Two code-reading cameras sit back to back in the middle of a factory vehicle, one looking down through the chassis floor and one up. Their mount is wanted, 600 a year. Datum is the floor's top, at the centre of its 80 mm window, which is covered by a clear pane 100 mm across and 2 mm thick. M5 threads in the floor lie at (±69, ±12), the first figure across the vehicle. Each camera has a 64 × 40 mm base with 4.5 mm holes at (±26, ±12), is 50 mm long to its lens and weighs 150 g. The lower lens must be 50 to 70 mm above the datum, the upper one below 200 mm. A motor's side stands 32 mm ahead of the centre; the side of its thicker gearbox, which begins 51 mm to the left of the centre, stands 23 mm ahead.

The cameras are light, so the mount only has to hold them steady at the right height. One strip of 3 mm aluminium 5052, laser cut and bent into a bridge with feet turned outward, does that. This alloy bends without cracking.

The bridge is 112 mm high. The lower camera hangs from its underside at 109 mm, which puts its lens 59 mm above the floor; the upper lens comes to 162 mm. The legs are 104 mm apart inside, so they straddle the 100 mm pane.

It is 40 mm long, the same as the cameras' bases, and keeps 12 mm from the motor. Its left leg passes the gearbox with 3 mm to spare, so the strip can't be made much wider. The feet have four 5.5 mm holes over the floor's threads and can be reached from above. The top has only two holes, at opposite corners of the cameras' pattern. Each takes one screw through both bases, so two screws hold both cameras.

CAD program (CadQuery, mm):

```python
"""Camera bridge."""

import cadquery as cq

SIDES = (1, -1)  # left, right
ENDS = (-1, 1)  # front, rear
CORNERS = [(side, end) for end in ENDS for side in SIDES]
CLEAR = {3: 3.4, 4: 4.5, 5: 5.5, 6: 6.6, 8: 9, 10: 11}


def grid(x, y):
    return [(side * x, end * y) for side, end in CORNERS]


BRACKET_T = 3
BRIDGE, BRIDGE_L, CAMERA_BOLTS = (110, 112), 40, [(26, 12), (-26, -12)]
HAT_FOOT = 22


def both_sides(*corners):
    """The corners of one half, followed by their mirror image."""
    return [*corners, *[(-c[0], *c[1:]) for c in reversed(corners)]]


def hat(width, height, length):
    """A bridge bent from sheet, with a foot turned out at each side; a corner given as (x, z, r) is rounded."""
    t, x = BRACKET_T, width / 2
    half = [(x - t, height - t, t), (x - t, 0, 2 * t), (x + HAT_FOOT, 0), (x + HAT_FOOT, t), (x, t, t), (x, height, 2 * t)]
    corners = both_sides(*half)
    body = cq.Workplane("XZ").polyline([c[:2] for c in corners]).close().extrude(length / 2, both=True)
    for cx, cz, r in (c for c in corners if len(c) == 3):
        body = body.edges("|Y").edges(cq.selectors.NearestToPointSelector((cx, 0, cz))).fillet(r)
    return body


def hat_feet(width, y):
    return grid(width / 2 + HAT_FOOT - 8, y)


BRIDGE_FEET = hat_feet(BRIDGE[0], 12)
holes = [(CLEAR[5], BRIDGE_FEET), (CLEAR[4], CAMERA_BOLTS)]

bridge = hat(*BRIDGE, BRIDGE_L)
top = cq.Workplane("XY", origin=(0, 0, BRIDGE[1]))
for d, spots in holes:
    bridge = bridge.copyWorkplane(top).pushPoints(spots).hole(d)

result = bridge
```
